96 million of these disposable pipette tips are needed a year, 96 to a rack, so every milligram counts.

The pipette's cone is 4.75 mm at its end, widens 0.07 mm per mm and seats 7 mm below the tip's rim. The bore is nominally 5.2 mm at the rim and narrows at the same rate. An ejector pushes on the rim, which must be 6.4 to 7.4 mm outside. About 10 N is available to press each tip on, and it must seal.

In the rack the tip hangs upright in a 5.8 mm hole with a 45° countersink, 6.8 mm across at the deck's face; neighbours are 9 mm away. There is 12.9 mm of room above that face and 49 mm below. Overall length is 50 to 59 mm.

It must hold 200 µL clear of the cone, with an orifice of at least 1.5 mm, touch samples safely and survive steam at 121 °C.

At this volume plastic decides the shape: the shortest allowed length, 50 mm, and a 0.3 mm wall below the collar. Medical polypropylene suits samples and steam, and injection moulding makes bore and outside together. The outside narrows all the way down, so it needs no slides.

The collar stands 10 mm above the deck and is 7 mm across at the rim, thick enough there to gate from the side. Eight slender splines below its step end in 45° bevels, 6.5 mm across, that sit in the countersink; they cost less plastic than a solid shoulder.

Only a ring 0.2 mm high, 6 mm down, grips the cone. Its bore is 4.78 mm against 4.82 mm of cone, a press of 0.04 mm; the rest is eased by 0.1 mm and only guides. Full seating may take 14 N, more than the 10 N available, so the seal at 10 N must be tested.

The orifice is 1.7 mm, and about 500 µL fits below the cone.

The part in OpenSCAD (millimetres):

```openscad
// Tip. The deck's face is at z = 0.

$fn = 96;

DRAFT = 0.75;
LEAD_IN = 0.5;
HOLE_D = 5.8;  // tip hole 200
TIP_L = 50;
COLLAR_H = 10;
BORE_D = 5.2;
BORE_TAPER = 0.07;
COLLAR_D = 7;
RING_D = 6.8;
RING_Z = 5.4;
NECK_D = 5.6;
SHOULDER_D = 6.5;
// the bore is eased but for a sealing ring, which alone grips the cone
MOUTH_D = 5.8;
RELIEF = 0.1;
SEAL_Z = 4;
SEAL_W = 0.2;
// number and width
SPLINES = 8;
SPLINE_ARC = 16;
SHANK_D = 5.2;
KNEE_D = 4.8;
KNEE_Z = -20;
END_D = 2.3;
TIP_WALL = 0.3;
END_Z = COLLAR_H - TIP_L;

function bore_point(z, eased) = [BORE_D - BORE_TAPER * (COLLAR_H - z) + eased, z];

TIP_BORE = [
    [MOUTH_D, COLLAR_H],
    bore_point(COLLAR_H - LEAD_IN, RELIEF),
    bore_point(SEAL_Z + 2 * SEAL_W, RELIEF),
    bore_point(SEAL_Z + SEAL_W, 0),
    bore_point(SEAL_Z, 0),
    bore_point(SEAL_Z - SEAL_W, RELIEF),
    bore_point(0, RELIEF),
    [KNEE_D - 2 * TIP_WALL, KNEE_Z],
    [END_D - 2 * TIP_WALL, END_Z]
];

// The ring on the collar is a step, so that the outside narrows all the way to the end
module body() {
    outside = [
        [END_D, END_Z],
        [KNEE_D, KNEE_Z],
        [SHANK_D, 0],
        [NECK_D, RING_Z],
        [RING_D, RING_Z],
        [COLLAR_D, COLLAR_H]
    ];
    rotate_extrude()
        polygon([for (p = concat(outside, TIP_BORE)) [p[0] / 2, p[1]]]);
}

// Splines, whose bevelled ends are the shoulder and sit in the deck's countersink
module splines() {
    root = (SHANK_D - TIP_WALL / 2) / 2;
    edge = SHOULDER_D / 2;
    mouth = HOLE_D / 2 + LEAD_IN;
    for (k = [0 : SPLINES - 1])
        rotate([0, 0, (k + 0.5) * 360 / SPLINES - SPLINE_ARC / 2])
            rotate_extrude(angle = SPLINE_ARC)
                polygon([
                    [root, root - mouth],
                    [edge, edge - mouth],
                    [edge + RING_Z * tan(DRAFT), RING_Z],
                    [root, RING_Z]
                ]);
}

union() {
    body();
    splines();
}
```
